Each folding arm of a spraying drone is a 40 mm tube held at its hinge between two aluminium half shells, one on the frame and one on the arm, and this part locks them together by hand, in gloves. Measured along the arm from the hinge pin, the closed shells form a cone that falls from 49.8 mm diameter at 37.5 mm to 48 mm at 42 mm, then an M48 x 3 thread from 46.5 mm; the frame's half ends at 58 mm, the arm's at 83.4 mm, where a 2 mm O-ring lies on the tube and needs sealing. In flight the joint carries up to 101 N m without play, the lock must not work loose, and it must stay on the arm when undone; 800 a year.

A long nut does all of it. Screwed toward the frame, its coned mouth rides up the shells' cone and wedges both halves on the tube, which removes the play. The thread climbs at only 1.2°, far below the friction angle, so the nut holds itself.

Locked, the mouth is at 38 mm. Seven turns draw it back 21 mm, just past the frame's half at 58 mm. About 20 mm of thread is then still on the arm's half, so the sleeve cannot drop off. At the far end a neck with a 40.6 mm bore runs on the tube. Its inner face stops 1.6 mm from the arm's shell and squeezes the O-ring.

PA6-GF30 is stiff, light and doesn't seize on aluminium. The sleeve is moulded on a tapered core, then bored, coned and threaded, so the mould needs no unscrewing core. It has 24 ribs for gloves, and a 57 mm collar strengthens the mouth.

The model, in FreeCAD:

```python
"""Lock sleeve. A fluted nut on the arm's half shell, open at z = 0, which stands 38 mm from the hinge pin when locked; z points outward along the arm.
Screwed toward the frame, its coned mouth wedges both half shells on the tube, which takes up the play
and holds the nut by friction; its neck squeezes the seal."""

import math
import FreeCAD as App
import Part
from FreeCAD import Vector

TUBE_D = 40
STUB_D = 48
LOCK_RELIEF = (42, 46.5)
CONE_SLOPE = 0.2
SLEEVE_L, SLEEVE_D, SLEEVE_RIB_D, SLEEVE_RIBS, SLEEVE_NECK, SLEEVE_COLLAR = 50, 53, 57, 24, 3, (46, 3)
SLEEVE_LOCKED = 38


def turned(profile):
    """Revolves (radius, height) points about Z."""
    points = [Vector(r, 0, h) for r, h in profile]
    face = Part.Face(Part.makePolygon(points + points[:1]))
    return face.revolve(Vector(0, 0, 0), Vector(0, 0, 1), 360)


def cone_radius(u):
    return STUB_D / 2 + (LOCK_RELIEF[0] - u) * CONE_SLOPE


def rectangle(x, length, width, z):
    """A rectangular wire at height z, centred on (x, 0)."""
    points = [Vector(x + i * length / 2, j * width / 2, z) for i, j in [(-1, -1), (1, -1), (1, 1), (-1, 1)]]
    return Part.makePolygon(points + points[:1])


SLEEVE_CONE = [(cone_radius(SLEEVE_LOCKED), 0), (STUB_D / 2, LOCK_RELIEF[0] - SLEEVE_LOCKED)]

neck, (collar, step) = SLEEVE_L - SLEEVE_NECK, SLEEVE_COLLAR
sleeve = turned(SLEEVE_CONE[::-1] + [(SLEEVE_RIB_D / 2, 0), (SLEEVE_RIB_D / 2, 3), (SLEEVE_D / 2 + 0.2, 4), (SLEEVE_D / 2 - 0.3, SLEEVE_L - 1), (SLEEVE_D / 2 - 1.3, SLEEVE_L), (collar / 2, SLEEVE_L),
                                     (collar / 2 - 0.2, SLEEVE_L + step), (TUBE_D / 2 + 0.3, SLEEVE_L + step), (TUBE_D / 2 + 0.3, neck), (STUB_D / 2, neck)])

rib_x, rib_h = SLEEVE_RIB_D / 2 - 1.9, neck - 4
draft = 2 * rib_h * math.tan(math.radians(0.6))
rib = Part.makeLoft([rectangle(rib_x, 3.4, 4.2, 3), rectangle(rib_x, 3.4 - draft, 4.2 - draft, 3 + rib_h)], True, True)
ribs = [rib.rotated(Vector(0, 0, 0), Vector(0, 0, 1), k * 360 / SLEEVE_RIBS) for k in range(SLEEVE_RIBS)]

result = sleeve.multiFuse(ribs).removeSplitter()
Part.show(result)
```
